The upper frame level of a 92 kg robot carries two tall uprights, and has to pass a sideways shove of 58 N m from each upright's foot into four M6 posts at (±165, 145) and (±214, -26), measured from the robot's middle with y forward. Each foot has M6 screws at x = ±187 and ±203, y = 96 and 160, and 4 mm locating pins at (±195, 108) and (±195, 148); from below hang damper brackets with M6 screws at (±165, 22) and (±165, 48); and M4 screws hold cameras at (±89, 167) and (±108, 141.5) and the outer shell at (±143, 165) and (±178, -58). Hands must reach a 170 x 100 mm circuit board that lies below, centred on the robot's middle, and a screwdriver two screws at (±32, 156); 3,000 a year.

Everything here is flat and bolts on, so one 6 mm plate of S355 does the job: laser-cut, then drilled, tapped and reamed in a jig, and powder-coated with its threads and pin holes plugged. It measures 452 x 250 mm. The thickness takes M6 and M4 threads directly, without loose nuts.

An opening of 204 x 176 mm gives hands access to the board. It leaves a front strip 56 mm wide, which carries the shove between the posts. At the opening's edge the moment is 58 x 102 / 165 = 36 N m, and 36,000 / 336 mm³ gives 107 MPa, under a third of yield.

The feet aim the uprights, and clearance holes would let each shift by 0.3 mm or turn by half a degree. Their pins therefore press into reamed 4 mm holes with a lead-in, made in the same set-up as the threads. Two 10 mm holes pass the screwdriver.

CAD program (OpenSCAD, mm):

```openscad
// Support deck.

$fn = 96;

SIDES = [-1, 1];
CHAMFER = 0.5;
EYE_AT = [47, 223];
EYE_SLANT = 53;
SHELL_SCREWS = [[143, 165], [178, -58]];
POSTS = [[165, 145], [214, -26]];
DOWEL_D = 4;
DECK_T = 6;
DECK_X = 226;
DECK_Y = [-72, 178];
FOOT_SCREWS = [for (x = [187, 203], y = [96, 160]) [x, y]];
FOOT_DOWELS = [[195, 108], [195, 148]];
EYE_BRACKET_SCREWS = [[0, -70], [0, -102]];
LIDAR_Y = 188;
LIDAR_EARS = [[32, -32], [41, -2]];
ARM_X = 165;
FORK_PITCH = 26;
DAMPER_Y = 35;
eps = 0.01;

function both(points) = [for (side = SIDES, p = points) [side * p.x, p.y]];

DAMPER_SCREWS = both([for (k = [-1, 1]) [ARM_X, DAMPER_Y + k * FORK_PITCH / 2]]);
LIDAR_SCREWS = [for (ear = LIDAR_EARS) [ear.x, LIDAR_Y + ear.y]];

// A symmetric plate through the right half's corners [x, y, radius].
module outline(corners) {
    hull()
        for (side = SIDES, c = corners)
            translate([side * (c[0] - c[2]), c[1]])
                circle(r = c[2]);
}

module holes(d, points) {
    for (p = points)
        translate(p)
            circle(d = d);
}

// The cameras' frames; y points the way each looks.
module eye_aims() {
    for (side = SIDES)
        translate([side * EYE_AT.x, EYE_AT.y])
            rotate(side * (90 - EYE_SLANT))
                children();
}

// A reamed hole down from z = 0, with a lead-in at its mouth.
module bore(d, depth) {
    rotate_extrude()
        polygon([
            [0, -depth - eps],
            [d / 2, -depth - eps],
            [d / 2, -CHAMFER],
            [d / 2 + CHAMFER + eps, eps],
            [0, eps]
        ]);
}

module deck_profile() {
    difference() {
        outline([[DECK_X, DECK_Y[0] + 25, 25], [DECK_X, DECK_Y[1] - 20, 20]]);
        outline([[102, DECK_Y[0] + 18 + 15, 15], [102, 122 - 15, 15]]);  // hands reach the circuit board
        holes(6.6, both(POSTS));
        holes(10, both([LIDAR_SCREWS[0]]));
        holes(6, concat(both(FOOT_SCREWS), DAMPER_SCREWS));
        holes(4, both(SHELL_SCREWS));
        eye_aims() holes(4, EYE_BRACKET_SCREWS);
    }
}

module deck() {
    difference() {
        linear_extrude(DECK_T) deck_profile();
        for (p = both(FOOT_DOWELS))
            translate([p.x, p.y, DECK_T])
                bore(DOWEL_D, DECK_T);
    }
}

deck();
```
